Through this hatch an operator adds solder to a covered pot and takes out dross. It closes an opening in the worktop of a soldering machine.

- The opening is 84 x 54 mm with 4 mm corner radii, in a deck 1 mm thick.
- Under it lies a ledge, 3.5 mm wide on all sides, round a well with a bore of 77 x 47 mm on the same centre.
- The hatch must lie flush, because boards and hands pass over it.
- It is lifted many times a week with one gloved finger and no tool.
- Any gap or hole may open only into the well, not into the cabinet.
- Solder splashes and flux fall on it.
- 200 a year.

A loose plate is enough here, since the ledge carries it and its own weight keeps it down. I cut it from 1 mm stainless 304, as thick as the deck is deep, so it lies flush and flux doesn't rust it.

It measures 83.2 x 53.2 mm with 4 mm corners. That leaves 0.4 mm all round, and it still rests on 2.7 mm of ledge when pushed fully to one side. A knob would stand in the way of the boards, so there is a 30 mm finger hole instead. The hole sits 21.5 mm from the middle, toward one end, where a finger tilts the plate easily. Its edge stays 2 mm inside the well's bore, so whatever falls through lands in the well.

The glove sets the hole's size: a large fingertip is about 20 mm wide, and a heat-resistant glove brings it to about 24 mm, 4 mm too much for a 20 mm hole. Toward each long side, 8.5 mm of plate lies between the 30 mm hole and the bore's wall, and the finger hooks under that.

The model, in CadQuery:

```python
"""Deck hatch. It lies flush in the deck, with a finger hole toward its +X end"""

import cadquery as cq

DECK_T = 1.0
DECK_SEAM = 0.8
WELL = (80, 50)
WELL_T = 1.5
HATCH_LEDGE = 3.5
FINGER_HOLE = 30  # a gloved fingertip is about 24 wide

WELL_BORE = [side - 2 * WELL_T for side in WELL]
HATCH_OPENING = [side + 2 * HATCH_LEDGE for side in WELL_BORE]

hatch = (
    cq.Workplane("XY")
    .box(*[side - DECK_SEAM for side in HATCH_OPENING], DECK_T, centered=(True, True, False))
    .edges("|Z")
    .fillet(4)
    .faces(">Z")
    .workplane(origin=(0, 0, DECK_T))
    .pushPoints([((WELL_BORE[0] - FINGER_HOLE) / 2 - 2, 0)])
    .hole(FINGER_HOLE)
)

result = hatch
```
